- Holds the cells of a drone's 6.4 kg battery, which drops into the rear frame and lifts out by hand; 20,000 a year.
- Datum: middle of the underside, y back.
- Cells: 204 x 80 x 206 high.
- Below: two supports at x = ±88 to ±103, y = -16 to 48, with uprights from x = ±109, y = 0 to 32, which narrow between z = 85 and 107 to y = 7 to 25. Pack at 2.9 g: 182 N on both.
- The frame's well is 232 wide at z = 132 and widens 1.2 degrees a side upward; its sides start at y = -6 and its back is at y = 51. The roof is at z = 216.
- In the roof: tapered holes, 14.9 across at the top, at (±95, 70), and a socket at (0, 74) for a 60 x 12 plug that must take no side load.
- Catches turn over the pack's edge from pins at (±138, 32), their undersides at z = 220.
- A lid, 240 x 144 from y = -47 to 97, screws on at (±110, -36) and (±110, 86).
- A board above needs support at (±75, 85), z = 224.
- Fire risk, rain, knocks.

Lithium cells call for a flame-retardant, tough shell, so I mould it in PC-ABS V0 with 2.5 mm walls.

- The box is 216 x 92 mm at the top and 217 deep. At that depth every degree costs cell room, so draft is only 0.6 degrees. The floor still clears the cells by over 1 mm a side.
- A flange at the top carries the lid and reaches back over the plug. It stays 1 mm above the roof, so the supports take the weight.
- Two ramped ribs on each side grow until they clear the well by 0.3 mm. They guide the pack as it drops, and straddle the support's upright. A third, at y = -30, stands ahead of the well, so it guides nothing and only stiffens the wall.
- Two hollow tapered pins, 24 mm long, enter the roof's holes and take side loads before the plug can.
- Ears reach x = ±127 under the catches.
- Posts 9 mm high take the lid's screws, and two short bosses hold the board.

The model, in CadQuery:

```python
"""Battery case."""

from math import radians, tan
import cadquery as cq

DRAFT = 1
BOTH = (1, -1)
RISE = 1.2
REAR_RIM = 462
WELL_HALF = 116
COVER_WALL = 2.5
PACK_Y, PACK_Z, PACK_HALF, PACK_DEEP, PACK_H = 131, 330, 108, 46, 217
LIP = (120, -47, 97)
PLUG_Y = 74
LID_SCREWS, LID_POST = [(110 * a, y) for a in BOTH for y in (-36, 86)], 9
PACK_PIN = (95, 70)
PACK_PIN_SHAPE = [(14, 0), (13.7, 15), (6, 24)]
CATCH_Y = 163
EAR_X = 127
HANGER_Y = 147
HANGER_W = 32
BOARDS = {"Battery board": (160, 86, 75, 38)}
PACK_BOARD_Y = 47
PACK_BOARD_Z = 224
UP = 1
DOWN = -1


def lean(height, angle=DRAFT):
    return height * tan(radians(angle))


def corners(x, y):
    return [(a * x, b * y) for a in BOTH for b in BOTH]


def both_sides(points):
    return [*points, *[(-x, y) for x, y in reversed(points)]]


def pane(z, x0, x1, y0, y1, r=0):
    outline = cq.Sketch().rect(x1 - x0, y1 - y0)
    if r:
        outline = outline.vertices().fillet(r).reset()
    return outline.moved(cq.Location(((x0 + x1) / 2, (y0 + y1) / 2, z)))


def stack(rows):
    """A loft through rounded rectangles."""
    return cq.Workplane("XY").placeSketch(*[pane(*row) for row in rows]).loft(ruled=True)


def block(z0, z1, x0, x1, y0, y1, r, draft):
    """A rounded rectangle drawn from z0 to z1; it narrows on the way."""
    less = lean(abs(z1 - z0), draft)
    return stack([(z0, x0, x1, y0, y1, r), (z1, x0 + less, x1 - less, y0 + less, y1 - less, r - less)])


def turned(profile, at, way=UP):
    """Revolves a profile of (diameter, distance along the axis)."""
    points = [(0, profile[0][1]), *profile, (0, profile[-1][1])]
    return (
        cq.Workplane("XZ", origin=at)
        .polyline([(d / 2, way * z) for d, z in points])
        .close()
        .revolve(360, (0, 0, 0), (0, 1, 0))
    )


def post(at, d, length, way=UP, draft=0):
    return turned([(d, 0), (d - 2 * lean(length, draft), length)], at, way)


def pilot(at, d, depth, way=UP):
    """A cored hole that is d across halfway down."""
    return post(at, d + lean(depth, 0.6), depth, way, 0.6)


def board_holes(name, x=0, y=0):
    return [(x + a, y + b) for a, b in corners(*BOARDS[name][2:])]


PACK_BOSSES = [hole for hole in board_holes("Battery board", 0, PACK_BOARD_Y) if hole[1] > PACK_DEEP]
LID_Z = PACK_H + COVER_WALL

case = block(PACK_H, 0, -PACK_HALF, PACK_HALF, -PACK_DEEP, PACK_DEEP, 8, 0.6)
case = case.union(block(LID_Z, PACK_H, -LIP[0], *LIP, 6, 2))
case = case.union(block(LID_Z, PACK_H, -EAR_X, EAR_X, CATCH_Y - PACK_Y - 16, CATCH_Y - PACK_Y + 16, 4, 2))  # ears under the catches

for y in (-30, *[HANGER_Y - PACK_Y + side * (HANGER_W / 2 + 1.5) for side in BOTH]):  # ramped ribs; the rear two on each side run 0.3 clear of the well and straddle the support's upright
    rows = [(16, PACK_HALF - 2.5, 0.6), *[(z, WELL_HALF - 0.3 + lean(PACK_Z + z - REAR_RIM, RISE), half) for z, half in ((50, 0.95), (PACK_H, 2.45))]]
    case = case.union(stack([(z, -x, x, y - half, y + half) for z, x, half in rows]))
    # the roots of the rib, where its flanks meet the case wall
    case = case.edges().filter(
        lambda e: e.Length() > PACK_H / 2 and abs(e.Center().x) < PACK_HALF and abs(e.Center().y - y) < 3
    ).fillet(1)

for x, y in both_sides([PACK_PIN]):
    case = case.union(turned(PACK_PIN_SHAPE, (x, y, PACK_H), DOWN))
    case = case.cut(turned([(9, -COVER_WALL), (8.6, 14.5), (2.6, 21.5)], (x, y, PACK_H), DOWN))

case = case.cut(block(LID_Z, COVER_WALL, COVER_WALL - PACK_HALF, PACK_HALF - COVER_WALL, COVER_WALL - PACK_DEEP, PACK_DEEP - COVER_WALL, 5.5, 0.6))
case = case.edges().filter(lambda e: abs(e.Center().z - COVER_WALL) < 0.01).fillet(COVER_WALL / 2)
case = case.cut(block(LID_Z, PACK_H, -31, 31, PLUG_Y - 7, PLUG_Y + 7, 2, 2))

for x, y in PACK_BOSSES:
    case = case.union(post((x, y, LID_Z), 6.5, PACK_BOARD_Z - LID_Z, draft=DRAFT))
    case = case.cut(pilot((x, y, PACK_BOARD_Z), 2.3, PACK_BOARD_Z - PACK_H, DOWN))
for x, y in LID_SCREWS:
    case = case.union(post((x, y, LID_Z), 6.5, LID_POST, draft=DRAFT))
    case = case.cut(pilot((x, y, LID_Z + LID_POST), 2.3, LID_POST, DOWN))

result = case
```
